This hub connects a mower engine's vertical crankshaft to a flat steel blade carrier. Datum: the carrier's top face on the shaft axis, z up.

- Shaft: 25 mm, ending at z 2. Its 8 mm key stands 3 mm proud and has straight sides from z 13 upward.
- Belt pulley: rests on the hub at z 50.
- Carrier: two 9 mm holes 62 mm apart on the x axis for M8 bolts from below; two 6 mm pin holes at x/y 26/18 and −26/−18. An M10 bolt in its centre pulls everything up against the shaft.
- Belt guard: the hub passes through a 50 mm hole at z 35 to 37.

Torque is 17.5 N·m at 3,000 rpm. If a knife is lost, the other pulls sideways with 3.6 kN. Wet grass surrounds it. 500 a year.

The hub is round apart from its keyway and flange holes, so it is turned from C45 bar. The bore and the flange face must run true to each other at 3,000 rpm.

It is 50 mm long, from carrier to pulley. The shaft ends 2 mm short of the carrier, so the centre bolt clamps the stack and not the shaft's end. The body is 44 mm in diameter and leaves 3 mm all round in the guard.

The keyway is broached right through. The torque puts 17.5 / 0.0125 = 1,400 N on the key. Over 37 mm of straight side, 3 mm high, that is 13 MPa.

An 84 × 12 mm flange carries two M8 threads, with 7 mm of steel outside them. Two reamed 6 mm holes take the pins that centre the carrier, which loose bolt holes can't do. The pins also keep it centred if a knife is lost.

The part in CadQuery (millimetres):

```python
"""Blade hub."""

import cadquery as cq

KEYS = {4: (4, 2.5, 1.8), 5: (5, 3, 2.3), 8: (7, 4, 3.3)}  # DIN 6885 height, depth in shaft, depth in hub
CRANK_D = 25
BLADE_HUB, BLADE_FLANGE, CARRIER_BOLTS = (44, 50), (84, 12), 62
CARRIER_PINS, CARRIER_PIN = [(26, 18), (-26, -18)], (6, 16)  # they centre the carrier on its hub


def keyway_depth(bore, width):
    return bore / 2 + KEYS[width][2]


(d, length), (flange, thick) = BLADE_HUB, BLADE_FLANGE

hub = (
    cq.Workplane("XZ")
    .moveTo(CRANK_D / 2 + 0.5, 0)
    .lineTo(flange / 2 - 0.5, 0)
    .lineTo(flange / 2, 0.5)
    .lineTo(flange / 2, thick - 0.5)
    .lineTo(flange / 2 - 0.5, thick)
    .lineTo(d / 2 + 2, thick)
    .tangentArcPoint((d / 2, thick + 2), relative=False)
    .lineTo(d / 2, length - 0.5)
    .lineTo(d / 2 - 0.5, length)
    .lineTo(CRANK_D / 2 + 0.5, length)
    .lineTo(CRANK_D / 2, length - 0.5)
    .lineTo(CRANK_D / 2, 0.5)
    .close()
    .revolve(360, (0, 0), (0, 1))
)

keyway = cq.Workplane("XY").box(keyway_depth(CRANK_D, 8), 8, length, centered=(False, True, False))
bolts = cq.Workplane("XY").rarray(CARRIER_BOLTS, 1, 2, 1).circle(8 / 2).extrude(thick)
pins = cq.Workplane("XY").pushPoints(CARRIER_PINS).circle(CARRIER_PIN[0] / 2).extrude(thick)

result = hub.cut(keyway).cut(bolts).cut(pins)
```
